This is the roof, sides and rear of a screened port for an SFP+ module on a server card (x from the mouth, y from the middle, z from the board). The module slides in a room 14.0 wide from z 0.5 to 9.45, gives off 1 W, ends at x 47.3 when latched and needs a push out of 11.5 to 22 N; a connector 5.4 high, already soldered, fills x 38.4 to 47.6. Board holes of 1.05 lie at y 7.125 (x 11.575, 21.575, 31.575) and -7.125 (x 16.575, 26.575, 36.575, 46.575), smaller ones at ±7.125 (x 34.375, 39.075, 44.075), 7.125 (x 41.575) and x 48.675 (y 0, ±4.8); the floor's clasps, 3.2 wide, rise outside the walls at x 8, 19.1, 29.1, with windows 1.9 wide at z 2.0 to 3.7; collar hooks 2.4 wide seat mid-side in the mouth. Cables pull 90 N; 400,000 yearly.

The part must screen, guide and push, so I fold it from one 0.25 mm sheet of hard nickel silver, which is springy and solders without plating. At 400,000 a year it comes off a progressive die.

Two arms fold in from the rear edges of the walls. Each is high at its root and narrows to a toe above z 5.8, clear of the connector. The toes stand 0.7 mm into the latched module's room and push it with an estimated 12 N, to be tested.

Seventeen legs enter the board. Those in the 1.05 mm holes are 0.8 wide and place the cover within 0.11 mm along the port; the rest are 0.6. Together they have 2.9 mm² of section, so 90 N is 31 MPa.

Three lances a side, leaning out 17°, catch the clasp windows. The wall is cut away 3.4 wide where each clasp bends up. Notches 2.6 wide take the collar's hooks. Twelve 2 mm vents let out the module's heat and stay small for a screen.

CAD program (FreeCAD, mm):

```python
"""Cage cover."""

import math

import FreeCAD as App
import Part
from FreeCAD import Vector

CAGE_L, CAGE_W, CAGE_H, CAGE_T = 48.8, 14, 8.95, 0.25
FLOOR_Z = 0.5
CAGE_TOP = FLOOR_Z + CAGE_H + CAGE_T
COVER_R = 0.25
FLOOR_R = 0.5
REAR_X, WALL_Y = CAGE_L - CAGE_T / 2, (CAGE_W + CAGE_T) / 2
CORNER_CUT = 2
KICK_L, KICK_ANGLE, TOE_L, TOE_ANGLE, TOE_Z = 3.5, 100, 1.4, 35, 5.8  # the toes clear the connector's top
VENT_D, VENT_X, VENT_PITCH, VENT_ROW = 2, 11.8, 9.1, 4
VENTS = [(VENT_X + (k + abs(row) / 2) * VENT_PITCH, row * VENT_ROW) for row in (-1, 0, 1) for k in range(4)]
LEG_W, LEG_L = 0.6, 2.3
LOCATING_W, LOCATING_HOLE_D = 0.8, 1.05  # the wall legs in the largest holes are wider and place the cage
WALL_LEGS = {1: {37.1: 1.05, 27.1: 1.05, 17.1: 1.05, 14.3: 0.95, 9.6: 0.95, 7.1: 0.85, 4.6: 0.95},
             -1: {32.1: 1.05, 22.1: 1.05, 14.3: 0.95, 12.1: 1.05, 9.6: 0.95, 4.6: 0.95, 2.1: 1.05}}  # from the rear: hole
REAR_LEGS_Y = (-4.8, 0, 4.8)
CLASPS_X = (8, 19.1, 29.1)
CLASP_W = 3.2
LANCE_W, LANCE_L, LANCE_Z, LANCE_RISE = 1.7, 1.6, 2.1, 17
COLLAR_T = 0.06
COLLAR_R = 0.2
COLLAR_BAND = 1
COLLAR_X = COLLAR_R + COLLAR_T
HOOK_W = 2.4
HOOK_NOTCH = 0.15
EAST = (1, 0)


def outward(way, along, out, radius=0):
    return (way[0] * out, along, radius) if way[0] else (along, way[1] * out, radius)


def tab(middle, width, length, radius, root=0):
    a, b = middle - width / 2, middle + width / 2
    return [(a, root, 0), (a, root + length, radius), (b, root + length, radius), (b, root, 0)]


def turn(before, corner, after, radius):
    """Returns the corner, or the start, middle and end of its arc."""
    if not radius:
        return [corner]
    back, on = (before - corner).normalize(), (after - corner).normalize()
    half = back.getAngle(on) / 2
    reach = radius / math.tan(half)
    middle = corner + (back + on).normalize() * (radius / math.sin(half) - radius)
    return [corner + back * reach, middle, corner + on * reach]


def outline(corners):
    points = [Vector(u, v, 0) for u, v, _ in corners]
    turns = [turn(points[k - 1], points[k], points[(k + 1) % len(points)], c[2]) for k, c in enumerate(corners)]
    edges = []
    for k, points in enumerate(turns):
        edges.append(Part.LineSegment(turns[k - 1][-1], points[0]).toShape())
        if len(points) == 3:
            edges.append(Part.Arc(*points).toShape())
    return Part.Face(Part.Wire(edges))


def panel(place, corners, t):
    sheet = outline(corners).extrude(Vector(0, 0, t))
    sheet.Placement = place
    return sheet


def flange(place, t, r, way, at, angle, corners, flanges=()):
    """Returns a bend, its panel and the flanges on that."""
    out = Vector(*way, 0)
    centre, axis = out * at + Vector(0, 0, t + r if angle > 0 else -r), out.cross(Vector(0, 0, 1))
    ends = [outward(way, c[0], at)[:2] for c in (corners[0], corners[-1])]
    start = Vector(*ends[0], 0)
    root = Part.Face(Part.makePolygon(
        [start, Vector(*ends[1], 0), Vector(*ends[1], t), Vector(*ends[0], t), start]))
    bend = root.revolve(centre, axis * (1 if angle > 0 else -1), abs(angle))
    bend.Placement = place
    turned = App.Placement(Vector(0, 0, 0), App.Rotation(axis, angle), centre)
    bent = place * turned * App.Placement(out * at, App.Rotation())
    body = [bend, panel(bent, [outward(way, *c) for c in corners], t)]
    for further in flanges:
        body += flange(bent, t, r, *further)
    return body


ROOF_PLACE = App.Placement(Vector(0, 0, CAGE_TOP - CAGE_T), App.Rotation())
ROOF_Y, ROOF_X = CAGE_W / 2 - COVER_R, CAGE_L - CAGE_T - COVER_R
WALL_H = CAGE_TOP - CAGE_T - COVER_R


def hook_notch(middle):
    return [outward(EAST, *c) for c in tab(middle, HOOK_W + 0.2, HOOK_NOTCH, 0)]


ROOF = [(0, -ROOF_Y, 0), (ROOF_X - CORNER_CUT, -ROOF_Y, 0), (ROOF_X, CORNER_CUT - ROOF_Y, 0),
        (ROOF_X, ROOF_Y - CORNER_CUT, 0), (ROOF_X - CORNER_CUT, ROOF_Y, 0), (0, ROOF_Y, 0), *hook_notch(0)[::-1]]


def kick_out_spring(side, root):
    top, knee, foot = side * 0.4, side * (WALL_H - TOE_Z), side * WALL_H
    toe = (EAST, KICK_L, -TOE_ANGLE, [(top, 0, 0), (top, TOE_L, 0.5), (knee, TOE_L, 0.5), (knee, 0, 0)])
    return (EAST, root, -KICK_ANGLE, [(top, 0, 0), (top, KICK_L, 0), (knee, KICK_L, 0), (foot, 0, 0)], [toe])


def cover_wall(side):
    end, step, seat = ROOF_X - CAGE_T - 0.05, COLLAR_X + COLLAR_BAND, WALL_H - FLOOR_Z
    edge = [tab(REAR_X - back, LOCATING_W if hole == LOCATING_HOLE_D else LEG_W, LEG_L, 0.25, WALL_H) for back, hole in WALL_LEGS[side].items()]
    edge += [tab(x, CLASP_W + 0.2, -FLOOR_Z - FLOOR_R, 0.15, WALL_H) for x in CLASPS_X]
    (clasp, _, _), *edge = sum(sorted(edge), [])
    mouth = [*hook_notch(seat - CAGE_H / 2), (0, seat, 0), (step, seat, 0), (step, seat + CAGE_T, 0), (clasp, seat + CAGE_T, 0.15)]  # laps the floor's edge
    corners = [(0, 0, 0), *mouth, *edge, (end, WALL_H, 0), (end, 0.4, 0), (ROOF_X - CORNER_CUT, 0.4, 0.15), (ROOF_X - CORNER_CUT, 0, 0)]
    return ((0, side), ROOF_Y, -90, corners, [kick_out_spring(side, end)])


def cover_rear():
    low = WALL_H - CAGE_T  # the signal pairs pass under this edge
    side = [(ROOF_Y - CORNER_CUT, 0, 0), (ROOF_Y - CORNER_CUT, 0.4, 0.15), (CAGE_W / 2, 0.4, 0.3), (CAGE_W / 2, low, 0.3)]
    legs = [c for y in REAR_LEGS_Y for c in tab(y, LEG_W, LEG_L + CAGE_T, 0.25, low)]
    return (EAST, ROOF_X, -90, [*[(-y, out, r) for y, out, r in side], *legs, *side[::-1]])


COVER_WALLS, COVER_REAR = [cover_wall(1), cover_wall(-1)], cover_rear()

vents = [Part.makeCylinder(VENT_D / 2, CAGE_T, Vector(x, y, CAGE_TOP - CAGE_T)) for x, y in VENTS]
cover = panel(ROOF_PLACE, ROOF, CAGE_T).cut(vents)
for f in (*COVER_WALLS, COVER_REAR):
    cover = cover.multiFuse(flange(ROOF_PLACE, CAGE_T, COVER_R, *f))

lance = Part.makeBox(LANCE_W, CAGE_T, LANCE_L, Vector(-LANCE_W / 2, -CAGE_T / 2, 0))
for side in (1, -1):  # lances that the floor's clasps snap over
    raised = lance.rotated(Vector(0, 0, 0), Vector(1, 0, 0), -side * LANCE_RISE)
    for x in CLASPS_X:
        spot = Vector(x, side * WALL_Y, LANCE_Z)
        cover = cover.cut(lance.translated(spot)).fuse(raised.translated(spot))

result = cover.removeSplitter()
Part.show(result)
```
